A loose lid closes the top of a water station and hides the filter. The customer takes it off without tools for a filter change. Datum: the station's rim plane (z = 0), its centre plane (x = 0), and the front face at the rim (y = 0); mm.
- Rim outline: from x −108.6 to 10.6 at the front; at y 121.5 it widens to x 108.6; it ends at y 214.1. Front corners have radius 24, the inner corner 30.
- The rim's walls are 2.5 to 2.8 thick, and the deck inside lies 7.5 below the rim, but only 5 below it in front of y 94.6.
- A notch for a fingertip, 30 wide and 4 deep, is in the left wall at y 170.6.
- A small post at x 30, y 152.6 ends level with the rim and may prop the lid.
- The filter's handle ends at z −1.3 when locked, at −0.8 when the water's pressure lifts it, and at least 3 above the rim when fully unlocked. The lid must then visibly fail to close.
- Splashes; 60,000 a year.

The lid only has to lie still and lift off, so it has no latch. It is one ABS injection moulding, parted at its lower edge.

- The plate is 2.5 mm thick and follows the rim's outline, with a 0.8 mm rounding on top.
- Its underside is flat over the filter. A locked handle clears it by 1.3 mm, and by 0.8 mm under pressure; an unlocked one holds the lid up, which the customer sees.
- A skirt 3.5 mm deep and 1.5 mm thick keeps it from sliding. It stands 0.45 mm inside the thicker walls and 0.75 mm inside the thinner ones, so the lid drops in without aim.
- At the notch the plate's edge stands 3.2 mm out from the skirt, so a fingertip can lift it.
- The post props the right half of the wide part. The left side spans 114 mm between its walls without a prop. A 50 N push there bends the plate by about 3 mm and stresses it to about 14 MPa, a third of what ABS bears. Over the filter the plate meets the handle after 1.3 mm at most, and the locked filter, which stands on its seat, takes the rest of the push. So the plate needs no ribs.

The model, in CadQuery:

```python
"""Top cover. Here z = 0 is the table: the rim plane lies at z = 402.5, and the front face at the rim at y = -2.57."""

from math import radians, tan
import cadquery as cq

HEIGHT = 405
HALF = 112
DRAFT = 0.5  # the upright walls lean so far
WALL = 2.8
THIN = 2.5
BOTTOM = 9
RIM_Z = HEIGHT - THIN
SPLIT_X, BAY_Y, SEAM_Y = 14, 115.5, 215
BAY_R = 30
HEAD_R = 24
EDGE_R = 2
HEAD_FRONT = -6


def lean(height):
    return abs(height) * tan(radians(DRAFT))


def inset(plan, by, height=0):
    """A plan moved inward by a wall's thickness, and by the draft over a height."""
    corners, far = [], by + lean(height)
    for before, (x, y, r), after in zip(plan[-1:] + plan, plan, plan[1:] + plan[:1]):
        u = cq.Vector(x - before[0], y - before[1]).normalized()
        v = cq.Vector(after[0] - x, after[1] - y).normalized()
        corners.append((x - far * (u.y + v.y), y + far * (u.x + v.x), max(r - by * u.cross(v).z, 0.5)))
    return corners


def pad(plan, z0, z1):
    """Feature: a plan extruded from z0 to z1, narrowing by the draft."""
    far = inset(plan, lean(z1 - z0))
    body = (
        cq.Workplane("XY", origin=(0, 0, z0))
        .polyline([(x, y) for x, y, _ in plan]).close()
        .workplane(offset=z1 - z0)
        .polyline([(x, y) for x, y, _ in far]).close()
        .loft(ruled=True)
    )
    for radius in sorted({r for *_, r in plan}):
        middles = [
            ((a[0] + b[0]) / 2, (a[1] + b[1]) / 2, (z0 + z1) / 2)
            for a, b in zip(plan, far) if a[2] == radius
        ]
        uprights = [body.edges(cq.selectors.NearestToPointSelector(m)).val() for m in middles]
        body = body.newObject(uprights).fillet(radius)
    return body


# A plan: corners (x, y, radius), anticlockwise.
COVER = inset(
    [
        (-HALF, HEAD_FRONT, HEAD_R),
        (SPLIT_X, HEAD_FRONT, HEAD_R),
        (SPLIT_X, BAY_Y, BAY_R),
        (HALF, BAY_Y, EDGE_R),
        (HALF, SEAM_Y, 1),
        (-HALF, SEAM_Y, 1),
    ],
    0,
    RIM_Z - BOTTOM,
)

cover = (
    pad(inset(COVER, WALL + 0.45), RIM_Z, RIM_Z - 3.5)
    .cut(pad(inset(COVER, WALL + 1.95), RIM_Z - 3.5, RIM_Z))
    .union(pad(COVER, RIM_Z, HEIGHT).faces(">Z").edges().fillet(0.8))
)

result = cover
```
